Two fingers of a prosthetic hand share one pull through a small rocking bar. There are two bars in a hand, four a year.

Interfaces, all in one plane:
1. At the middle, a pulling fork holds the bar on a 4.66 mm steel sleeve. Its slot is 3.1 mm high, the fork is 8 mm wide, and the slot's floor lies 6.2 mm behind the pin. The bar rocks 20° each way.
2. At each end, 16.8 mm to the side, a clevis hangs on a like sleeve in a like slot and pulls forward. The slot's floor lies 4.3 mm ahead of the pin, where the clevis is 10.6 mm wide. It turns 15° each way.
3. Each clevis pulls 60 N.

The sleeves are clamped, so the bar turns on them, lightly greased, 500 times a day.

The bar is its own bearing on three steel sleeves, so brass is a good choice: it runs on steel without bushes. C360 mills cleanly, and a profile cut from plate is all that four a year need. It is 3 mm thick, 0.1 mm less than the slots, with 4.7 mm bores.

The turning clevises shape the front edge. At 15° the inner end of a slot's floor comes to 2.8 mm ahead of the pin line. A straight edge would lie about 4.8 mm ahead there and jam. A hollow of 6.2 mm radius brings the edge back to 2.5 mm. The rear edge is hollowed too, and the end bores sit 1.5 mm behind the middle one.

That leaves a waist of 4.4 mm, 7.15 mm inside each end pin. 60 × 7.15 = 429 N mm on 9.7 mm³ is 44 MPa; even soft C360 yields above 120.

CAD program (build123d, mm):

```python
"""Balance bar."""

import math
from build123d import *

SLEEVE_D = 4.7
PLATE_T = 3
BALANCE_HALF = 16.8
BALANCE_SET = 1.5


def polar(radius, angle, centre=(0, 0)):
    return centre[0] + radius * math.cos(math.radians(angle)), centre[1] + radius * math.sin(math.radians(angle))


def tangent(a, b):
    """The straight from circle a to circle b, each (x, y, radius). A positive radius is passed anticlockwise."""
    heading = math.degrees(math.atan2(b[1] - a[1], b[0] - a[0]) - math.asin((b[2] - a[2]) / math.dist(a[:2], b[:2])))
    return polar(a[2], heading - 90, a), polar(b[2], heading - 90, b), heading


def turned(before, after, radius):
    """The angle through which a path turns on a circle, with its sign."""
    turn = (after - before + 1) % 360 - 1 if radius > 0 else -((before - after + 1) % 360 - 1)
    return turn if radius else 0


def hull(*circles, plane=Plane.XY):
    """The face inside a band laid anticlockwise round circles (x, y, radius); a negative radius is a hollow, none a corner."""
    circles = [(*c, 0)[:3] for c in circles]
    runs = [tangent(a, b) for a, b in zip(circles, circles[1:] + circles[:1])]
    with BuildSketch(plane) as sketch:
        with BuildLine():
            for circle, before, after in zip(circles, runs[-1:] + runs, runs):
                turn = turned(before[2], after[2], circle[2])
                if abs(turn) > 1e-4:
                    ThreePointArc(before[1], polar(circle[2], before[2] - 90 + turn / 2, circle), after[0])
                Line(after[0], after[1])
        make_face()
    return sketch.sketch


half = [(BALANCE_SET + 1.2, 3.2, 1.8), (BALANCE_SET + 5.4, 9.6, -3.4), (BALANCE_SET, BALANCE_HALF, 4), (BALANCE_SET - 8.6, 9.7, -6.2)]
with BuildPart() as bar:
    extrude(hull(*half, (0, 0, 4.8), *[(x, -y, r) for x, y, r in reversed(half)]), PLATE_T / 2, both=True)
    with Locations((0, 0), (BALANCE_SET, BALANCE_HALF), (BALANCE_SET, -BALANCE_HALF)):
        Hole(SLEEVE_D / 2)

result = bar.part
```
